Wood dust falls straight onto the quill of a spindle sander. A cover is needed that rides on the quill and keeps dust off the wiper in the column round it. Heights are from the quill's top face.

- Quill: 65 mm outside, with three M4 threads in its top, equally spaced at 29.25 mm radius. They also hold the lock described below.
- A 24.95 mm shaft turns at 1,720 rpm through the middle.
- The quill strokes 38.1 mm, 75 times a minute. The fixed column's top lies 40 mm down at the top of the stroke and 1.9 mm down at the bottom.
- The column is 87 mm across its ribs at the top, and 89 at 45 mm lower.
- A 2 mm lock slide lies on the cover and must meet flats on the shaft, 2.5 to 8.5 mm up. Its thumb pad must be stopped 47.5 mm from the axis.
- 1,500 a year.

The cover has to overlap the column at every point of the stroke. At the top, the column ends 40 mm below the quill. A cap 50 mm high on a 4 mm top reaches 46 mm down, so 6 mm still overlap; one 40 mm high would leave a 4 mm gap.

Inside, it is 90.5 mm across. At the bottom of the stroke its edge passes the widest part of the ribs with 0.8 mm a side. Outside it is 95 mm, which puts its wall where the lock's thumb pad has to stop.

The 4 mm top carries the lock slide at the height of the shaft's flats. Its 25.6 mm bore clears the spinning shaft by 0.3 mm a side, a narrow way in for dust. Three 4.5 mm holes let the lock's screws clamp the cap to the quill.

Since it strokes all day, I make it of aluminium: about 150 g, where steel would be 440. Apart from the holes it is round, so it is turned from bar, then black anodised.

CAD program (build123d, mm):

```python
"""Dust cap. Its upper face is z = 0; the quill's top face lies at z = -4."""

from math import cos, radians, sin, tan
from build123d import *

CLEAR = {4: 4.5, 5: 5.5, 6: 6.6, 8: 9, 10: 11}  # screw: clearance hole
DOWN = (0, 0, -1)
CAP_SCREW_R = 29.25
CAP_D, CAP_INSIDE, CAP_H, CAP_T, CAP_BORE = 95, 90.5, 50, 4, 25.6


def outline(plane, points):
    """A polygon on a plane; a third number rounds that corner."""
    with BuildSketch(plane) as sketch:
        turn = sum(a[0] * b[1] - b[0] * a[1] for a, b in zip(points, points[1:] + points[:1]))
        Polygon(*[p[:2] for p in (points if turn > 0 else points[::-1])], align=None)
        for u, v, *radius in points:
            if radius and radius[0] > 0:
                fillet(sketch.vertices().sort_by_distance((u, v, 0))[0], radius[0])
    return sketch.sketch


def polar(radius, angle):
    return radius * cos(radians(angle)), radius * sin(radians(angle))


def bosses(diameter, places, way, length, draft=0, mode=Mode.ADD):
    """Round bosses that start at each place and run the given way."""
    standing = (Align.CENTER, Align.CENTER, Align.MIN)
    with Locations(*[Plane(place, z_dir=way) for place in places]):
        if draft:
            Cone(diameter / 2, diameter / 2 - length * tan(radians(draft)), length, align=standing, mode=mode)
        else:
            Cylinder(diameter / 2, length, align=standing, mode=mode)


def holes(diameter, places, way, depth):
    bosses(diameter, places, way, depth, mode=Mode.SUBTRACT)


def on(z, points):
    return [(x, y, z) for x, y in points]


def turned(profile, mode=Mode.ADD):
    """Revolves (diameter, z) points about the z axis."""
    revolve(outline(Plane.XZ, [(d / 2, *rest) for d, *rest in profile]), Axis.Z, mode=mode)


CAP_SCREWS = [polar(CAP_SCREW_R, 90 + 120 * k) for k in range(3)]

with BuildPart() as cap:
    turned([(CAP_BORE, 0), (CAP_D, 0, 3), (CAP_D, -CAP_H), (CAP_INSIDE, -CAP_H), (CAP_INSIDE, -CAP_T), (CAP_BORE, -CAP_T)])
    holes(CLEAR[4], on(0, CAP_SCREWS), DOWN, CAP_T)

result = cap.part
```
